A drum motor's cable end rests on a standing shaft that also brings six leads, each 1.7 mm thick, out of the oil. Datum: the shell's end face on this side, outward positive.

- Motor casting: bore 25 mm with an 8 mm keyway, starting at -140 mm and 35 mm long; key 8 x 7 x 28. The leads come along the outside of its hub.
- Drum bearing, bore 30 mm, nominally from -27 to -11 mm; it must be free to move 1 mm either way as the drum warms and cools.
- Seal race: bore 26 mm, 9 mm long, outer end near 2 mm. A disc with an O-ring, 24.4 mm inside, follows onto a 25 mm seat.
- Bracket: 20 mm slot, 24 to 44 mm.
- Terminal box from 48 mm: bored 20 mm for 13.4 mm, then 18 mm to 20 mm deep, with an M8 set screw at 55 mm. It must turn 90 degrees either way, stay on with the screw eased, and keep water out.
- The leads need an oil-tight seal, at least 15 mm long, near the outer end.
- 890 N at the bearing; 113 N m of torque, 225 N m in a jam.
- Yearly need: 1,000.

The leads decide the inside. An 11 mm bore takes the bundle easily and can be drilled from both ends. A slot 30 mm long and 8 mm wide lets the leads in beyond the motor casting. From 53 mm outward the bore opens to 12 mm, which makes a ledge and a 19 mm pocket for the lead seal.

Outside, the shaft is turned from bright 304 bar and ground on its seats. A 32 mm body ends at -29 mm, so the bearing has 2 mm to float inward. The square's corners are turned to 24.2 mm to let the disc's O-ring by.

The box sits on a stub of 19.96 and then 17.96 mm. The set screw runs in a track 2 mm deep whose ends stop it at 90 degrees each way. An O-ring groove with a 15 mm floor keeps water out, and a circlip groove beyond it keeps the box on. Only 1.5 mm of metal is left under the O-ring, but no belt load passes there. In a jam the square sees over 140 MPa in shear, more than annealed 304 bears without yielding, so the bar needs testing.

The part in build123d (millimetres):

```python
"""Hollow shaft."""

from math import radians, tan
from build123d import *

PRESS = 0.04
JOURNAL_PRESS = 0.01
SLIP = 0.04
RACE_PRESS = 0.03  # the seal races stay tight in frost, when the shafts shrink more than they do
EDGE = 0.5
BOX_CLIP = (17, 1.3, 1.2, 2.4, 3.3)
SHELL_L = 492
BEARING_BORE = 30
BEARING_Z = -27
RACE_BORE = 26
RACE_L = 9
DISC_Z = 2
SHAFT_D, SHAFT_Z, SQUARE, SQUARE_L = 25, 48, 20, 26
CORNER_D, RAMP_ANGLE = 24.2, 15  # the disc's O-ring clears the square's corners, then rides up an ISO 3601-2 lead-in
SHANK_L = 33
HOLLOW_D = 32
FLOAT_IN, FLOAT_OUT = 2, 0.5  # room for the drum bearing on this side to float, and for its disc
LEAD_BORE = 11
LEAD_SLOT = (30, 8)
LEAD_SLOT_Z = -82
SHAFT_KEY = (8, 7, 28, 4, 3.3)
COVER_Z = -54
COVER_L = 76
HOUSING_L = 42
MOTOR_FLANGE_L = 70
STACK_L = 110
SET_SCREW_Z = 7
STUB_D, STUB_L, NOSE_D, NOSE_Z, BOX_PLAY, LEAD_IN = 20, 24, 18, 13, 0.4, 0.8  # the shaft's end in the box
WELL_Z = 20
TRACK_R = 8
TRACK_W = 8
TRACK_ARC = 194
TRACK_CUTTER = 16
STUB_GROOVE_D = 15
STUB_GROOVE_W = 2.65
STUB_CORD_Z = 17
LEAD_SEAT_D = 12
LEAD_SEAT_Z = 5
JOINT_Z = COVER_Z - COVER_L  # where gear cover and gear housing meet
STATOR_Z = JOINT_Z - HOUSING_L
BACK_HUB_Z = -SHELL_L - STATOR_Z + STACK_L + MOTOR_FLANGE_L  # counted from the shell's end face on this side; the two lines above count from its other end
BEARING_JOURNAL = BEARING_BORE - JOURNAL_PRESS
RACE_Z = DISC_Z - RACE_L
RAMP_L = (SHAFT_D - CORNER_D) / 2 / tan(radians(RAMP_ANGLE))


def outline(z, *steps, inside=False):
    """A turned outline as (radius, z) points: steps of (diameter, end[, chamfer]) from z on, with each standing edge chamfered."""
    out, beyond = (-1, 1000) if inside else (1, 0)
    sizes, points = [beyond, *(step[0] for step in steps), beyond], []
    for before, after, (d, end, *edge) in zip(sizes, sizes[2:], steps):
        edge, = edge or [EDGE]
        first, last = (min(edge, max(out * (d - other) / 2, 0)) for other in (before, after))
        points += [(d / 2 - out * first, z), (d / 2, z + edge * (first > 0)), (d / 2, end - edge * (last > 0)), (d / 2 - out * last, end)]
        z = end
    return list(dict.fromkeys((round(r, 4), round(z, 4)) for r, z in points))


def shaft_end(out=0):
    """The steps for bearing, race, disc and square on both fixed shafts."""
    return ((BEARING_JOURNAL, RACE_Z + out, 0.3), (RACE_BORE + RACE_PRESS, DISC_Z + out - EDGE, 1),
            (SHAFT_D, SHAFT_Z - SQUARE_L, RAMP_L), (CORNER_D, SHAFT_Z))


HOLLOW_SHAFT_OUT = outline(BACK_HUB_Z - SHANK_L, (SHAFT_D + PRESS, BACK_HUB_Z, 1), (HOLLOW_D, BEARING_Z - FLOAT_IN, 0.3), *shaft_end(FLOAT_OUT),
                           (STUB_D - SLIP, SHAFT_Z + NOSE_Z), (NOSE_D - SLIP, SHAFT_Z + STUB_L))
HOLLOW_SHAFT_IN = outline(BACK_HUB_Z - SHANK_L, (LEAD_BORE, SHAFT_Z + LEAD_SEAT_Z, 0), (LEAD_SEAT_D, SHAFT_Z + STUB_L, LEAD_IN), inside=True)


def turned(outside, inside=None, mode=Mode.ADD):
    """Revolves the section between two outlines, or between one and the axis."""
    with BuildSketch(Plane.XZ) as section:
        Polygon(*outside, *reversed(inside or [(0, outside[0][1]), (0, outside[-1][1])]), align=None)
    revolve(section.sketch, Axis.Z, mode=mode)


def ring(bore, d, z, length, mode=Mode.ADD):
    turned(outline(z, (d, z + length, 0)), outline(z, (bore, z + length, 0)), mode)


def groove(inner_d, outer_d, middle, width):
    ring(inner_d, outer_d, middle - width / 2, width, Mode.SUBTRACT)


def clip_groove(clip, face, way):
    """The groove of a circlip that bears on the face at z from above (1) or below (-1)."""
    floor, width, _, radial, _ = clip
    groove(*sorted((floor, floor + 2 * radial)), face + way * width / 2, width)


def key_seat(key, d, middle):
    width, height, length, depth, _ = key
    with BuildSketch(Plane.YZ.offset(d / 2 - depth)) as seat:
        with Locations((0, middle)):
            SlotOverall(length, width, rotation=90)
    extrude(seat.sketch, height, mode=Mode.SUBTRACT)


def square_end():
    with BuildSketch(Plane.XY.offset(SHAFT_Z)) as flats:
        Circle(SHAFT_D)
        Rectangle(SQUARE, SQUARE, mode=Mode.SUBTRACT)
    extrude(flats.sketch, -SQUARE_L, mode=Mode.SUBTRACT)


with BuildPart() as shaft:
    turned(HOLLOW_SHAFT_OUT, HOLLOW_SHAFT_IN)
    square_end()
    key_seat(SHAFT_KEY, SHAFT_D, BACK_HUB_Z - SHANK_L / 2)
    with BuildSketch(Plane.XY.offset(SHAFT_Z + SET_SCREW_Z)):  # the set screw's track
        with BuildLine(mode=Mode.PRIVATE):
            arc = CenterArc((0, 0), TRACK_R + TRACK_CUTTER / 2, -TRACK_ARC / 2, TRACK_ARC)
        SlotArc(arc, TRACK_CUTTER)
    extrude(amount=TRACK_W / 2, both=True, mode=Mode.SUBTRACT)
    groove(STUB_GROOVE_D, SHAFT_D, SHAFT_Z + STUB_CORD_Z, STUB_GROOVE_W)
    clip_groove(BOX_CLIP, SHAFT_Z + WELL_Z + BOX_PLAY / 2, 1)
    with BuildSketch(Plane.YZ):  # where the leads enter
        with Locations((0, LEAD_SLOT_Z)):
            SlotOverall(*LEAD_SLOT, rotation=90)
    extrude(amount=HOLLOW_D, mode=Mode.SUBTRACT)

result = shaft.part
```
